The nose of a low factory vehicle is a welded box for electronics. It needs an inner wall towards the bay where two casters swivel. 200 a year, indoors.

Datum: y from the centre line, z from the floor.

- The wall stands on a floor plate at z = 26 and holds up a cover carrier at z = 140. A person's foot may put 800 N on the nose.
- The box's slanting sides meet it at y = ±236.
- The casters sweep everything beyond y = ±178, up to z = 88, and rise by up to 7 mm as they rock.
- Cables enter on both sides at z = 127 to 140, between y = 125 and 236.
- Screws in the nose's outer wall are driven through this wall with a straight driver, some square to it and some at 45°. The driver crosses at y = 83 to 120, z = 79 to 84, and at y = 97 to 120, z = 38 to 45. Two more lie at y = ±25, z = 38.

Everything that this wall has to clear can be cut from one flat sheet, so it is a 6 mm S355 laser blank, welded in.

Below z = 96 it is 330 mm wide, which leaves 13 mm to the casters' sweep. Above that, wings run out to the box's sides and tie them together over the casters. The wings stop at z = 127, so the cables pass over them. The middle, 250 mm wide, goes on up to carry the cover carrier.

Drivers reach the outer screws through slots 20 mm high. The upper pair is 70 mm long and the lower pair 50, because a driver held at 45° crosses the wall well to one side of its screw. Two 12 mm holes serve the screws near the middle.

The edges towards the casters' bay lie open to hands and are broken by 0.5 mm before coating. So are the wings' top edges on the electronics' side, and the middle's sides above them, where the cables bend down into the nose and would chafe on a sharp edge. The frame's upper gussets are welded to the wings and lap their top edges by only 1 mm, so a larger break would cost them their seat. The edges welded to floor, carrier and box sides stay sharp.

CAD program (build123d, mm):

```python
"""Bulkhead."""

import math
from build123d import *

BAND_Z = 140
WAIST_X, WAIST_Y, WAIST_CUT = 665, 270, 135  # the nose's outer wall, its corners cut at 45 degrees
BASE_Z = 20
WEB_T = 6
SHELF_TOP = 127
BULKHEAD_X, BULKHEAD_Y, BULKHEAD_STEP, SHOULDER_Y = 552, 165, 96, 125  # cut back below the step, where the casters swing
KEY_SLOTS, KEY_SLOT_H, KEY_HOLE = ((64, 134, 82), (84, 134, 42)), 20, 12  # from y, to y, z: a straight driver reaches the nose's screws through these
WAIST_T = 4
WAIST_INSIDE = WAIST_X + WAIST_Y - WAIST_CUT - WAIST_T * math.sqrt(2)  # x + y on a cut corner's inner face
CHARGER_SCREWS = 50
CHARGER_SCREW_Z = 38
CUT = Mode.SUBTRACT


def holes(d, points):
    with Locations(*points):
        Circle(d / 2, mode=CUT)


wall_y = WAIST_INSIDE - BULKHEAD_X - WEB_T
with BuildPart() as wall:
    with BuildSketch(Plane.YZ):
        half = [(BULKHEAD_Y, BASE_Z + WEB_T), (BULKHEAD_Y, BULKHEAD_STEP), (wall_y, BULKHEAD_STEP), (wall_y, SHELF_TOP),
                (SHOULDER_Y, SHELF_TOP), (SHOULDER_Y, BAND_Z)]  # the harness passes over its shoulders
        Polygon(*half, *[(-y, z) for y, z in reversed(half)], align=None)
        for y0, y1, z in KEY_SLOTS:
            with Locations(*[(s * (y0 + y1) / 2, z) for s in (1, -1)]):
                SlotOverall(y1 - y0, KEY_SLOT_H, mode=CUT)
        holes(KEY_HOLE, [(s * CHARGER_SCREWS / 2, CHARGER_SCREW_Z) for s in (1, -1)])
    extrude(amount=WEB_T)
    sides = wall.edges().group_by(Axis.X)
    # Towards the casters all but the welded edges are broken; on the other side, those that the cables bend over
    open_edges = [e for e in sides[0] if BASE_Z + WEB_T + 1 < e.center().Z < BAND_Z - 1 and abs(e.center().Y) < wall_y - 1]
    cable_edges = [e for e in sides[-1] if SHELF_TOP - 1 < e.center().Z < BAND_Z - 1]
    chamfer(open_edges + cable_edges, 0.5)  # the upper gussets lap the wings' top edges by only 1

result = wall.part
```
